A cannon's tilt gear runs in grease in an open-topped round housing; this piece closes it and keeps hall dust and spray out. The datum is the housing's top face on the gear's axis. The housing is 161 mm across there, has a 132 mm bore, and offers six M5 tapped holes on 148 mm, the first at 24 degrees. A socket of 88 mm diameter comes up through the middle and turns up to 120 degrees at 9 degrees/s. It begins to widen to 92 mm at 7 mm above the datum. Moving parts inside stay 10 mm below the datum. There is no pressure. 400 a year.

Everything here is round and nothing loads it, so I part it from 6061 tube and turn it. That is enough for 400 pieces, without a pattern.

A 131.9 mm pilot, 3 mm deep, centres it in the housing. This matters because the same chucking cuts the bore and the dust groove, so the seal runs true to the gear. The plate is 6 mm thick and stays 1 mm below the place where the socket widens.

The bore is 88.6 mm, clear of the turning socket. A 92.2 mm groove holds a ring of 2.5 mm cord: the space is (92.2 − 88) / 2 = 2.1 mm, so it is squeezed by 0.4 mm. That keeps dust out with little drag.

A ring-shaped hollow underneath, from 98 to 124 mm, leaves a 3.5 mm web and saves about 67 g. Six 5.5 mm holes take the screws, and the outside is powder coated.

The model, in CadQuery:

```python
"""Gear cover."""

import cadquery as cq

dust_d = 88
case_d = 162
case_top = 27
cavity_d = 132
cover_pcd, cover_first, ring_screws = 148, 24, 6
cover_t, cover_pilot, dust_groove_d, dust_groove_z, dust_groove_w = 6, 3, 92.2, 27, 3.15
cover_hollow = (98, 124)
cover_web = 3.5
clear = {3: 3.4, 4: 4.5, 5: 5.5, 6: 6.6, 8: 9}


def groove(d0, d1, z, width):
    """A ring to cut, from diameter d0 to d1, upwards from z."""
    return cq.Workplane("XY", origin=(0, 0, z)).circle(d1 / 2).circle(d0 / 2).extrude(width)


pilot = (
    cq.Workplane("XY")
    .circle((cavity_d - 0.1) / 2)
    .extrude(-cover_pilot)
    .faces("<Z").edges().chamfer(0.5)
)

cover = (
    cq.Workplane("XY")
    .circle((case_d - 1) / 2)
    .extrude(cover_t)
    .faces("<Z").edges().chamfer(0.3)
    .faces(">Z").edges().chamfer(1.5)
    .union(pilot)
    .faces(">Z").workplane()
    .hole(dust_d + 0.6)
    .edges(cq.selectors.RadiusNthSelector(0)).chamfer(0.5)
)

result = (
    cover
    .cut(groove(dust_d, dust_groove_d, dust_groove_z - case_top, dust_groove_w))
    .cut(groove(*cover_hollow, -cover_pilot, cover_pilot + cover_t - cover_web))
    .copyWorkplane(cq.Workplane("XY", origin=(0, 0, cover_t)))
    .polarArray(cover_pcd / 2, cover_first, 360, ring_screws)
    .hole(clear[5], cover_t)
)
```
